A gloved hand uses this part to lower a wafer tray into acid and alkali baths at 20 to 180 °C, where metal is forbidden. Measured down from the tray's flat seat, its socket has a 10.5 mm bore to 7 mm with a 45 degree mouth 11.4 mm wide, then an M10 × 1.5 thread to 25.25 mm and a core hole to 27.5 mm; the seat is solid to 8.2 mm from the axis, liquid must stay out, and a 54 N mm twist must not turn the joint. The seat lies 29 mm above the bottom of a 150 mm deep beaker, 60 mm must remain above the rim to hold, and the whole stands under a 250 mm shelf; the tray's steady 108 N mm may tip it 3 degrees at most when cold, a knock puts 1,720 N mm on the joint, and 400 handles are made a year.

PTFE survives these baths, and extruded rod comes close to the finished shape, so only the ends are turned. The 15 mm stock diameter stays as bought.

With 195 mm exposed, the rod leaves 74 mm above the beaker and reaches 224 mm under the shelf. It bends 108 × 195 / (500 × 2485) = 0.017 rad, or 1 degree, when cold.

A 10.6 mm plug, 4.5 mm long, presses into the 10.5 mm bore to seal it and resist turning, until heat relaxes it. A 1 mm cone leads it in, and a 0.4 mm radius eases its root and clears the socket's mouth. The 70 mm² shoulder ring stops the travel, sets the rod square and must share the knock: alone, the plug would see 1,720 / 117 = 14.7 MPa, near yield.

The spigot ends 23 mm down, short of the thread's end, so it can't bottom before the shoulder seats. Its thread has no relief groove to weaken it.

The thread locks the joint: its pitch diameter is 9.13 mm, 0.1 mm over basic size, so that it binds along its 16 mm. Reckoned cold, as a plain press fit in the solid seat, it presses with 500 × 0.1 / (2 × 9.03) × (1 − (9.03 / 16.4)²) = 1.9 MPa on 454 mm²; at a friction of 0.05 that holds 0.05 × 1.9 × 454 × 4.5 = 194 N mm. With a standard M10 thread, the plug would hold only 49 N mm by the same sum, on the 4.05 mm below the socket's mouth, short of the twist even when cold, and once heat had relaxed it, the joint could work loose under the 54 N mm twist, over hot acid. Heat relaxes the thread's grip too, and 28% of it must last: before the handle is used, a trial joint heated to 180 °C must show that it holds the twist and keeps liquid out.

CAD program (OpenSCAD, mm):

```openscad
// Handle. The origin is the middle of the shoulder; the spigot points down.

$fn = 96;

THREAD_D = 10; // ISO 261 M10
THREAD_PITCH = 1.5;
THREAD_TIGHT = 0.1; // the spigot's pitch diameter is this much over basic size; the thread is drawn plain
THREAD_L = 16;
BORE_D = 10.5; // the tap passes without scoring it
PLUG_D = BORE_D + 0.1;
PLUG_L = 4.5;
PLUG_LEAD = 1;
ROOT_R = 0.4;
BORE_DEPTH = PLUG_L + PLUG_LEAD + THREAD_PITCH;
SPIGOT_L = BORE_DEPTH + THREAD_L;
SPIGOT_CHAMFER = 1;
SHOULDER_BREAK = 0.1;
ROD_D = 15;
ROD_L = 195;
ROD_CHAMFER = 0.8;

rotate_extrude()
    polygon(concat(
        // Threaded spigot; the thread runs out, with no relief to notch it
        [
            [0, -SPIGOT_L],
            [THREAD_D / 2 - SPIGOT_CHAMFER, -SPIGOT_L],
            [THREAD_D / 2, -SPIGOT_L + SPIGOT_CHAMFER],
            [THREAD_D / 2, -PLUG_L - PLUG_LEAD]
        ],

        // Plug, with its root radius and lead-in
        [[PLUG_D / 2, -PLUG_L]],
        [for (i = [0 : 12])
            let (a = 180 - i * 90 / 12)
            [PLUG_D / 2 + ROOT_R + ROOT_R * cos(a), -ROOT_R + ROOT_R * sin(a)]],

        // Rod
        [
            [ROD_D / 2 - SHOULDER_BREAK, 0],
            [ROD_D / 2, SHOULDER_BREAK],
            [ROD_D / 2, ROD_L - ROD_CHAMFER],
            [ROD_D / 2 - ROD_CHAMFER, ROD_L],
            [0, ROD_L]
        ]
    ));
```
